The main shell of a hand-held classroom camera, 2,000 a year, lies in a cradle and sheds about 0.9 W. In mm, with depth from the front and x, y from the optical axis: a 31 x 31.6 face plate, 1.2 thick, sits flush in front, with a trimmed gate up to 4 wide and 0.5 proud in the middle of its lower edge; a rear cover meets the shell at 30.8, and its spigot enters by 1.2. A 30 x 28.8 board has its front at 13.4 and screws at ±(12, 5.6). The lens is 14 across, and 3 mm lamps stand at (±10.5, ±10.5). In the roof, a 12.6 button with a 14.8 flange is centred at depth 12.7, and a microphone listens at x 9.3, depth 6.2. A charge lamp shows through the right side at y 7.7, depth 28.6. The underside takes 6 x 1 magnets at 8 and 25, and a key 6 wide, 3 long and 0.9 high at 16.5. The cradle admits a body up to 34.9 wide. The underside rests on it, and a pocket in it, 6 wide and 0.7 deep, clears a gate at x 7.5, depth 30.8.

I make it a deep ABS box, 34.4 x 35 mm, open at the rear so that button and board enter from behind. Walls are 1.5 mm with half a degree of draft. A bulkhead closes the front: the face plate lies in a 1.2 mm recess before it, and two bosses run back from it to the board, which fixes the lens relative to the front.

The roof is relieved by 0.3 mm over the button's flange, so tolerances can't hold the switch pressed. The magnet pockets are 1 mm deep and would leave only 0.5 mm of floor, so a land inside thickens the wall there to about 2 mm. The key's pocket lies between them, with play all round.

Each side has 26 short vent slots, narrow enough to keep fingers out; the temperature inside is to be tested. Vents, roof holes and floor pockets need four slides in the mould. The gate is underneath, hidden in use: at the rear edge at x 7.5, over the cradle's pocket, and trimmed to stand at most 0.5 mm proud. Elsewhere underneath it would hold the camera off its seat.

CAD program (build123d, mm):

```python
"""Camera housing. z = 0 is the front and depth runs towards -z; y is up, and +x is the camera's own left."""

import math
from build123d import *

DRAFT = 1.0
FINE_DRAFT = 0.5
GATE_RELIEF_W = 6.0
SMALL_BOSS_D = 4.0
SMALL_PILOT_D = 1.3
MAGNET_D, MAGNET_T, MAGNET_POCKET_D = 6.0, 1.0, 6.2
CAM_W, CAM_H, CAM_L, CAM_R, CAM_WALL, CAM_BACK_L = 34.4, 35.0, 34.2, 6.5, 1.5, 3.4
CAM_SEAM = CAM_BACK_L - CAM_L
FACE_T = 1.2
FACE_INSET = 1.7
LENS_D = 14.0
IR_LAMPS = [(x * 10.5, y * 10.5) for x in (-1, 1) for y in (-1, 1)]
BUTTON_D = 12.6
BUTTON_Z = -12.7
BUTTON_FLOAT = 0.3  # the roof is relieved over the flange, so that no tolerance holds the switch down
MIC_AT, PINHOLE_AT = (9.3, -6.2), (7.7, -28.6)
CAM_VENT_L, CAM_VENT_PITCH = 3.0, 4.3
CAM_VENT_ROWS = ((5.3, -22.5, 5, 1.0), (2.4, -24.6, 5, 1.5), (-1.1, -26.8, 6, 1.5), (-4.6, -24.6, 5, 1.5), (-7.5, -22.5, 5, 1.0))  # y, first z, count, width
CAM_BOARD_T = 1.0
CAM_BOARD_Z = -14.4
CAM_BOARD_FRONT = CAM_BOARD_Z + CAM_BOARD_T
CAM_SCREWS = [(s * 12.0, s * 5.6) for s in (-1, 1)]
CAM_MAGNETS_Z, CAM_KEY_Z, CAM_KEY, CAM_KEY_PLAY = (-25.0, -8.0), -16.5, (6.0, 3.0, 0.9), 0.25  # the key's width, length and height
BASE = (Align.CENTER, Align.CENTER, Align.MIN)
CUT = Mode.SUBTRACT


def lean(height, angle=DRAFT):
    """How far a drafted wall leans over a height."""
    return abs(height) * math.tan(math.radians(angle))


def prism(outline, z0, z1, taper=DRAFT, mode=Mode.ADD):
    """Extrudes an outline from z0 to z1; it narrows on the way by its draft."""
    faces = [face if face.normal_at().Z > 0 else -face for face in outline.faces()]
    solid = extrude(Sketch(faces), amount=abs(z1 - z0), taper=taper, mode=Mode.PRIVATE)
    add((solid if z1 > z0 else solid.mirror(Plane.XY)).moved(Pos(0, 0, z0)), mode=mode)


def pegs(places, d, z0, z1, taper=FINE_DRAFT, mode=Mode.ADD):
    """Round bosses or holes, d across at z0, that narrow towards z1."""
    with Locations(*[Location((x, y, z0), (0 if z1 > z0 else 180, 0, 0)) for x, y in places]):
        if taper:
            Cone(d / 2, d / 2 - lean(z1 - z0, taper), abs(z1 - z0), align=BASE, mode=mode)
        else:
            Cylinder(d / 2, abs(z1 - z0), align=BASE, mode=mode)


def holes(places, d, z0, z1):
    pegs(places, d, z0, z1, 0, CUT)


def pads(places, length, width, radius=0.0):
    """Rectangles with round corners."""
    with BuildSketch() as outline:
        with Locations(*places):
            RectangleRounded(length, width, radius) if radius else Rectangle(length, width)
    return outline.sketch


def camera_half_height(z, inset=0.0):
    return CAM_H / 2 - inset - lean(z - CAM_SEAM, FINE_DRAFT)


def camera_outline(inset=0.0):
    return pads([(0, 0)], CAM_W - 2 * inset, CAM_H - 2 * inset, CAM_R - inset)


def camera_side_openings(s):
    """Vent slots in the left (1) or right (-1) wall."""
    with BuildSketch(Plane.YZ.offset(s * (CAM_W - CAM_WALL) / 2)) as openings:
        for y, first, count, width in CAM_VENT_ROWS:
            with Locations(*[(y, first + k * CAM_VENT_PITCH) for k in range(count)]):
                SlotOverall(CAM_VENT_L, width, rotation=90)
        if s < 0:
            with Locations(PINHOLE_AT):
                Circle(0.6)
    return openings.sketch


def camera_roof_openings():
    """For the button and the microphone."""
    with BuildSketch(Plane.XZ.offset((CAM_WALL - CAM_H) / 2)) as openings:
        with Locations((0, BUTTON_Z)):
            Circle(BUTTON_D / 2 + 0.3)
        with Locations(MIC_AT):
            Circle(0.75)
    return openings.sketch


def camera_floor_pockets():
    """For two magnets and the cradle's key"""
    width, length, height = CAM_KEY
    with BuildPart() as pockets:
        with Locations(*[Location((0, MAGNET_T - camera_half_height(z), z), (90, 0, 0)) for z in CAM_MAGNETS_Z]):
            Cylinder(MAGNET_POCKET_D / 2, CAM_WALL, align=BASE)
        with Locations(Location((0, height + 0.1 - camera_half_height(CAM_KEY_Z), CAM_KEY_Z), (90, 0, 0))):
            Box(width + 4 * CAM_KEY_PLAY, length + 2 * CAM_KEY_PLAY, CAM_WALL, align=BASE)
    return pockets.part


bulkhead = -FACE_T - CAM_WALL
with BuildPart() as housing:
    prism(camera_outline(), CAM_SEAM, 0, FINE_DRAFT)
    fillet(housing.edges().group_by(Axis.Z)[-1], 0.8)
    with BuildPart(mode=CUT):
        prism(camera_outline(CAM_WALL), CAM_SEAM, bulkhead, FINE_DRAFT)
        prism(pads([(0, CAM_H / 2 - CAM_WALL - 1)], CAM_W - 2 * CAM_R, 2 * (1 + BUTTON_FLOAT), 0.6), CAM_SEAM, bulkhead, FINE_DRAFT)
        # A land along the floor backs the pockets
        prism(pads([(0, (CAM_WALL - CAM_H) / 2)], MAGNET_D + 4, CAM_WALL + 1.6), bulkhead, CAM_SEAM + 1.6, FINE_DRAFT, CUT)
    add(camera_floor_pockets(), mode=CUT)
    pegs(CAM_SCREWS, SMALL_BOSS_D - 0.2, bulkhead, CAM_BOARD_FRONT)  # bosses for the board
    prism(camera_outline(FACE_INSET - 0.15), -FACE_T, 1, 0, CUT)
    # A notch in the rim's lower edge clears the face plate's gate
    prism(pads([(0, -CAM_H / 2)], GATE_RELIEF_W, 4 * FACE_INSET), 1, -FACE_T, mode=CUT)
    holes([(0, 0)], LENS_D + 0.6, bulkhead, 0)
    holes(IR_LAMPS, 3.3, bulkhead, 0)
    holes(CAM_SCREWS, SMALL_PILOT_D, CAM_BOARD_FRONT, CAM_BOARD_FRONT + 6)
    for s in (-1, 1):
        extrude(camera_side_openings(s), amount=1.2, both=True, mode=CUT)
    extrude(camera_roof_openings(), amount=1.2, both=True, mode=CUT)

result = housing.part
```
